- Output gear of a small stepper motor that drives a plastic-filament feeder.
- Ten teeth, to mesh with a wheel of module 0.5 and 20° pressure angle, 4 mm wide.
- Sits on a plain round shaft end of 2.51 mm, flush with its tip. The shaft is ground to each lot of pinions, so the fit can be held within 0.004 mm.
- The motor's front face begins 4.5 mm behind the shaft's tip.
- Torque 0.1 N m, in both directions, with frequent reversals; it must never slip.
- 100,000 a year.

Ten teeth of module 0.5 give a 6 mm tip circle and a root circle of 3.75 mm. Round a 2.5 mm bore that leaves 0.625 mm of steel, too thin for a key or a set screw, so the pinion is a press fit.

At 0.010 mm tight the ring under the teeth sees about 590 MPa of hoop stress, and more at the roots. Soft steel would yield. I take 42CrMo4 bar that is already hardened and tempered, turn, ream and hob it, and no later quench moves the bore. At 0.006 mm tight the fit still holds about 0.5 N m, five times the load.

The teeth are lightly loaded: 40 N at the tip, 0.9 mm above a waist 0.69 mm thick, gives about 110 MPa. They are thinned by 0.03 mm for backlash. The pinion is 4 mm wide like the wheel, and both ends of the bore are chamfered 0.3 mm to lead the shaft in.

CAD program (build123d, mm):

```python
"""Pinion."""

import math
from build123d import *

LEAD_IN = 0.3
SHAFT_END_D = 2.5
MODULE = 0.5
PINION_TEETH = 10
PRESSURE_ANGLE = 20
PINION_W = 4
BACKLASH = 0.03


def polar(r, degrees):
    return r * math.cos(math.radians(degrees)), r * math.sin(math.radians(degrees))


PINION_D, PINION_BORE = MODULE * (PINION_TEETH + 2), SHAFT_END_D

pitch_r = MODULE * PINION_TEETH / 2
base_r, root_r, tip_r = polar(pitch_r, PRESSURE_ANGLE)[0], pitch_r - 1.25 * MODULE, PINION_D / 2
involute = lambda r: math.degrees(math.tan(a := math.acos(base_r / r)) - a)
half = lambda r: 90 / PINION_TEETH - math.degrees(BACKLASH / 2 / pitch_r) + involute(pitch_r) - involute(r)
radii, step, waist_r = (base_r, (base_r + tip_r) / 2, tip_r), 360 / PINION_TEETH, root_r + 0.45 * MODULE
with BuildPart() as pinion:
    with BuildSketch():
        with BuildLine():
            for a in (step * k for k in range(PINION_TEETH)):
                for s in (-1, 1):
                    Line(polar(waist_r, a + s * half(base_r)), polar(base_r, a + s * half(base_r)))
                    ThreePointArc(*[polar(r, a + s * half(r)) for r in radii])
                ThreePointArc(polar(tip_r, a - half(tip_r)), polar(tip_r, a), polar(tip_r, a + half(tip_r)))
                ThreePointArc(polar(waist_r, a + half(base_r)), polar(root_r, a + step / 2), polar(waist_r, a + step - half(base_r)))
        make_face()
        Circle(PINION_BORE / 2, mode=Mode.SUBTRACT)
    extrude(amount=PINION_W)
    chamfer([e for e in pinion.edges().filter_by(GeomType.CIRCLE) if e.is_closed], LEAD_IN)

result = pinion.part
```
